On a gantry loader's saddle an energy chain ends beside a small deck, and a shelf must carry that end, an I/O module and one side of a hood. Take the deck's top as z = 0, with x from the arm's centreline and y from the ram's. The deck ends at x = -78 and y = -140, and has M5 threads at x = -55 and 0, y = -125 and -95. The chain, 66 mm wide, rests at (-125, -185) on two M5 screws from below, 30 mm apart in x. The module's M3 holes, 62 by 37 mm, centre on (-35, -175). The hood's M4 screws enter level from the -x side at z = 20, y = -185 and -105. Chain and leads pull with about 30 N. Sixty a year.

Everything it carries lies just off the deck's corner, so the shelf is a flat sheet that overhangs two edges. That overhang is useful: the chain's screws go in from below, and the module's clinch nuts have free space under the sheet.

I use 2 mm DC01, laser cut, folded once and powder coated, 194 x 127 in plan. The chain sits 65 mm out from the deck's corner, where 30 N bends a diagonal section 180 mm wide by about 16 MPa.

Along the outer side a lip rises 30 mm. It stiffens the free edge and holds the two M4 nuts for the hood, 14 mm clear of the chain's side. Four M5 screws on the deck, 55 by 30 mm apart, keep the shelf from turning under the chain's pull.

The model, in CadQuery:

```python
"""Chain shelf."""

import cadquery as cq

CLEAR = {3: 3.4, 4: 4.5, 5: 5.5, 6: 6.6, 8: 9, 10: 11, 16: 17.5}
CLINCH = {3: (4.2, 6.3, 1.5), 4: (5.4, 7.9, 2)}
SHEET, BEND_R = 2, 2
IO_HOLES = (62, 37)
Y_CHAIN_X = -125
SADDLE_TOP_Z = 2166
DECK_T = 12
DECK_Z = SADDLE_TOP_Z + DECK_T
SHELF_X, SHELF_Y, SHELF_LIP = (-176, 18), (-209, -82), 30
SHELF_SCREWS = [(-55, -125), (-55, -95), (0, -125), (0, -95)]
HOOD_SCREWS = (-185, -105)
HOOD_SCREW_Z = 2198
SADDLE_IO = (-35, -175)
Y_LINK = -185
Y_CHAIN_HOLES = 30


def make_chain_shelf():
    outer_r = BEND_R + SHEET
    top = cq.Workplane("XY", origin=(0, 0, SHEET))
    saddle = cq.Workplane("XY", origin=(SADDLE_IO[0], SADDLE_IO[1], SHEET))
    lip = cq.Workplane("YZ", origin=(SHELF_X[0] + SHEET, 0, 0))
    link_screws = [(Y_CHAIN_X + s * Y_CHAIN_HOLES / 2, Y_LINK) for s in (-1, 1)]

    # Bent sheet
    shelf = (
        cq.Workplane("XZ", origin=(0, SHELF_Y[1], 0))
        .moveTo(SHELF_X[0], SHELF_LIP)
        .lineTo(SHELF_X[0], outer_r)
        .tangentArcPoint((outer_r, -outer_r))
        .lineTo(SHELF_X[1], 0)
        .lineTo(SHELF_X[1], SHEET)
        .lineTo(SHELF_X[0] + outer_r, SHEET)
        .tangentArcPoint((-BEND_R, BEND_R))
        .lineTo(SHELF_X[0] + SHEET, SHELF_LIP)
        .close()
        .extrude(SHELF_Y[1] - SHELF_Y[0])
    )

    # Clearance holes, then clinch nut holes in the shelf and its lip
    return (
        shelf
        .copyWorkplane(top)
        .pushPoints(SHELF_SCREWS + link_screws)
        .hole(CLEAR[5], SHEET)
        .copyWorkplane(saddle)
        .rarray(IO_HOLES[0], IO_HOLES[1], 2, 2)
        .hole(CLINCH[3][0], SHEET)
        .copyWorkplane(lip)
        .pushPoints([(y, HOOD_SCREW_Z - DECK_Z) for y in HOOD_SCREWS])
        .hole(CLINCH[4][0], SHEET)
    )


result = make_chain_shelf()
```
